- Joins the turning base of a desk robot arm to its shoulder servo.
- Datum: centre of the base servo's horn, on its top face; z up.
- Base horn: 18 mm across, four 4 mm snap-rivet holes on a 12 mm circle. Rivets grip 4 mm, 2 mm of it in the horn.
- Shoulder servo: axis level at z = 24. Its horn, with the same holes, faces sideways at y = −15. Its back lies at y = 12 and has one 4 mm hole on the axis for a long pivot rivet with a grip of 7.2 mm, 2 mm of it in the case.
- The case, 24 mm wide and 27 mm to its tail, swings 125° forward and 90° back.
- A lead of three 1.2 mm wires must pass the servo's back without being pinched below it.
- Torque: 0.17 N m holding, 0.39 N m at stall.
- 400 a year.

A strip 20 mm wide and 2 mm thick forms a U, with its cheeks 30 mm apart inside. The 2 mm suits the rivets. The floor's top lies 22 mm below the shoulder axis; at 125° forward the servo's flank only just clears the floor's edge.

One cheek takes the horn and all the torque. The other carries a boss 2.8 mm long, which fills the gap to the servo's back but for 0.2 mm. Its hole is reamed to 4.1 mm, a running fit on the pivot.

At stall the floor is twisted between horn and cheek to 3 x 390 / (20 x 2²) = 15 MPa. So I print the PLA on edge, with the layers running round both bends rather than stacked across them.

A small hook inside the pivot cheek has a gap of 1.6 mm. The wires lie in it one above another and pass beside the servo, away from the closing edge.

The model, in FreeCAD:

```python
"""Long U."""

import FreeCAD as App
import Part
from FreeCAD import Vector

GRID = 6
WALL = 2
RIVET_D = 4
SEAT_D = RIVET_D  # reamed after printing, so that a riveted joint has no play
PIVOT_HOLE_D = RIVET_D + 0.1  # reamed, a running fit on the idle pivot
LEAD_IN = 0.3
END_PLAY = 0.2
SERVO_W = 24
HORN_T = 3
HALF = SERVO_W / 2
HORN_FACE = HALF + HORN_T
WIRE_D = 1.2
STRIP_W = 20
BOSS_D = 10  # spacer round the idle pivot
LONG_U_RISE, LONG_U_BEND_R = 24, 3
GUIDE_L, GUIDE_WALL, GUIDE_Z, GUIDE_H = 6, 1.1, 13.2, 5  # hook for the shoulder's lead, behind the servo's back
GUIDE_GAP = WIRE_D + 0.4
HORN_HOLES = [(GRID, 0), (0, GRID), (-GRID, 0), (0, -GRID)]
NEAR, FAR = Vector(0, -1, 0), Vector(0, 1, 0)

# each place is a point and the outward normal of the face there
LONG_U_SEATS = [(Vector(x, y, WALL), Vector(0, 0, 1)) for x, y in HORN_HOLES] + [(Vector(x, -HORN_FACE - WALL, LONG_U_RISE + z), NEAR) for x, z in HORN_HOLES]
LONG_U_PIVOT = (Vector(0, HORN_FACE + WALL, LONG_U_RISE), FAR)


def rivet_holes(places, d=SEAT_D, depth=WALL):
    """Cutters for holes with a lead-in; each place lies on the face that the rivet enters."""
    cutters = []
    for point, normal in places:
        lead_in = Part.makeCone(d / 2 + LEAD_IN, d / 2, LEAD_IN, point, -normal)
        hole = Part.makeCylinder(d / 2, depth - LEAD_IN, point - normal * LEAD_IN, -normal)
        cutters.append(lead_in.fuse(hole))
    return cutters


def round_bottomed_block(half_width, bottom, radius):
    """Block along X with its two long bottom edges rounded."""
    block = Part.makeBox(2 * STRIP_W, 2 * half_width, top - bottom, Vector(-STRIP_W, -half_width, bottom))
    edges = [
        e for e in block.Edges
        if abs(e.CenterOfMass.z - bottom) < 1e-6 and abs(abs(e.CenterOfMass.y) - half_width) < 1e-6
    ]
    return block.makeFillet(radius, edges)


# The bent strip is oversize in width and height; the outline trims it
top = LONG_U_RISE + STRIP_W
outer = round_bottomed_block(HORN_FACE + WALL, 0, LONG_U_BEND_R + WALL)
inner = round_bottomed_block(HORN_FACE, WALL, LONG_U_BEND_R)
bracket = outer.cut(inner)

r = STRIP_W / 2
left = Vector(-r, -SERVO_W, LONG_U_RISE)
right = Vector(r, -SERVO_W, LONG_U_RISE)
sides = Part.makePolygon([left, Vector(-r, -SERVO_W, -WALL), Vector(r, -SERVO_W, -WALL), right])
arc = Part.Arc(right, Vector(0, -SERVO_W, LONG_U_RISE + r), left).toShape()
outline = Part.Face(Part.Wire(sides.Edges + [arc]))
bracket = bracket.common(outline.extrude(Vector(0, 2 * SERVO_W, 0)))

boss = Part.makeCone(BOSS_D / 2, BOSS_D / 2 - 1, HORN_T - END_PLAY, Vector(0, HORN_FACE, LONG_U_RISE), NEAR)

# the wires are laid in from above, and the servo's back shuts them in
guide = Part.makeBox(
    GUIDE_L, GUIDE_GAP + GUIDE_WALL, GUIDE_H,
    Vector(-GUIDE_L / 2, HORN_FACE - GUIDE_GAP - GUIDE_WALL, GUIDE_Z),
)
guide = guide.cut(Part.makeBox(
    GUIDE_L, GUIDE_GAP, GUIDE_H - GUIDE_WALL,
    Vector(-GUIDE_L / 2, HORN_FACE - GUIDE_GAP, GUIDE_Z + GUIDE_WALL),
))

bracket = bracket.multiFuse([boss, guide]).removeSplitter()
for cutter in rivet_holes(LONG_U_SEATS):
    bracket = bracket.cut(cutter)
for cutter in rivet_holes([LONG_U_PIVOT], PIVOT_HOLE_D, WALL + HORN_T):
    bracket = bracket.cut(cutter)

result = bracket.removeSplitter()
Part.show(result)
```
